- A feed plough has a blade of 3 mm sheet, 1,500 mm long, that stands at 33° to its direction of travel. On its own the sheet would fold. This part backs it.
- Datum: the blade's leading end, measured along its back; heights from the floor.
- Two arms, 50 mm wide with undersides at height 145, cross over the part at 447 and 1,222 mm and carry the plough.
- Plates parallel to the direction of travel close both ends. They meet the blade's back at 6 and 1,488 mm.
- Worst load: 1,450 N square to the blade, 10 mm from the leading end at height 55.
- Behind the blade the floor is swept; nothing of this part may stick out sideways into standing feed.
- Height available: 75 to 145 mm. Below that, at height 65, the nuts of the blade's rubber edge stand on its back.
- Wet silage and grit. 60 a year.

The leading end overhangs the first arm by 437 mm, so the load bends the part with 1,450 × 0.437 = 634 Nm. It also twists it, because the load comes in low. A closed tube handles both. 50 x 50 x 3 has about 7.8 cm³, so it bends at 81 MPa. Its centre lies at height 120, 65 mm above the load; 94 Nm of twist adds only 7 MPa. I use S355 for its margin when the corner hits something solid.

The tube's top sits at 145 mm, directly under the arms, so they are welded on flat.

Both ends are sawn at 33° to the tube's length. They then lie along the direction of travel and stay in the blade's shadow, and the end plates fit flush. The face against the blade is 1,482 mm long.

The end plates seal the tube, so a 6 mm hole in the underside, at mid-length, lets hot air out during welding and water out afterwards.

CAD program (build123d, mm):

```python
"""Plough spine. Backs the blade from end to end; its mitres lie along the direction of travel, in the blade's lee.

X runs along the blade from its leading end. The blade's back is at y = 25, and z = 0 lies 120 above the floor.
"""

import math
from build123d import *

plough_angle = 33
plough_length = 1500
blade_t = 3
plough_tube = (50, 50, 3)
spine_ends = (6, plough_length - 6)
X, Y, Z = Vector(1, 0, 0), Vector(0, 1, 0), Vector(0, 0, 1)
axes = {"x": X, "y": Y, "z": Z}
CUT = Mode.SUBTRACT


def work_plane(axis, at):
    return {"x": Plane.YZ.offset(at), "y": Plane.XZ.offset(-at), "z": Plane.XY.offset(at)}[axis]


def outline(plane, corners):
    """A closed sketch; a third number rounds that corner."""
    with BuildSketch(plane) as sketch:
        Polygon(*[c[:2] for c in corners], align=None)
        for radius in {c[2] for c in corners if len(c) > 2 and c[2]}:
            spots = [c[:2] for c in corners if c[2:] == (radius,)]
            fillet([v for v in sketch.vertices() if any(math.dist((v.X, v.Y), s) < 1e-4 for s in spots)], radius)
    return sketch.sketch


def rect(u0, u1, v0, v1, radius=0):
    return [(u0, v0, radius), (u1, v0, radius), (u1, v1, radius), (u0, v1, radius)]


def centred(width, height, radius=0):
    return rect(-width / 2, width / 2, -height / 2, height / 2, radius)


def pad(axis, a, b, corners, mode=Mode.ADD):
    extrude(outline(work_plane(axis, min(a, b)), corners), abs(b - a), dir=axes[axis], mode=mode)


def boss(axis, a, b, d, centres=((0, 0),), mode=Mode.ADD):
    with BuildSketch(work_plane(axis, min(a, b))) as sketch:
        with Locations(*centres):
            Circle(d / 2)
    extrude(sketch.sketch, abs(b - a), dir=axes[axis], mode=mode)


def holes(axis, a, b, d, centres=((0, 0),)):
    boss(axis, a, b, d, centres, CUT)


def box_tube(axis, a, b, width, height, wall):
    pad(axis, a, b, centred(width, height, 2 * wall))
    pad(axis, a, b, centred(width - 2 * wall, height - 2 * wall, wall), CUT)


half, angle = plough_tube[0] / 2, math.radians(plough_angle)
run, start, end = 2 * half / math.tan(angle), spine_ends[0], spine_ends[1] - blade_t / math.sin(angle)
with BuildPart() as part:
    box_tube("x", 0, plough_length + run, *plough_tube)
    pad("z", -half, half, [(start, half), (start + run, -half), (end + run, -half), (end, half)], Mode.INTERSECT)
    holes("z", -plough_tube[1], 0, 6, [(plough_length / 2, 0)])  # weld vent

result = part.part
```
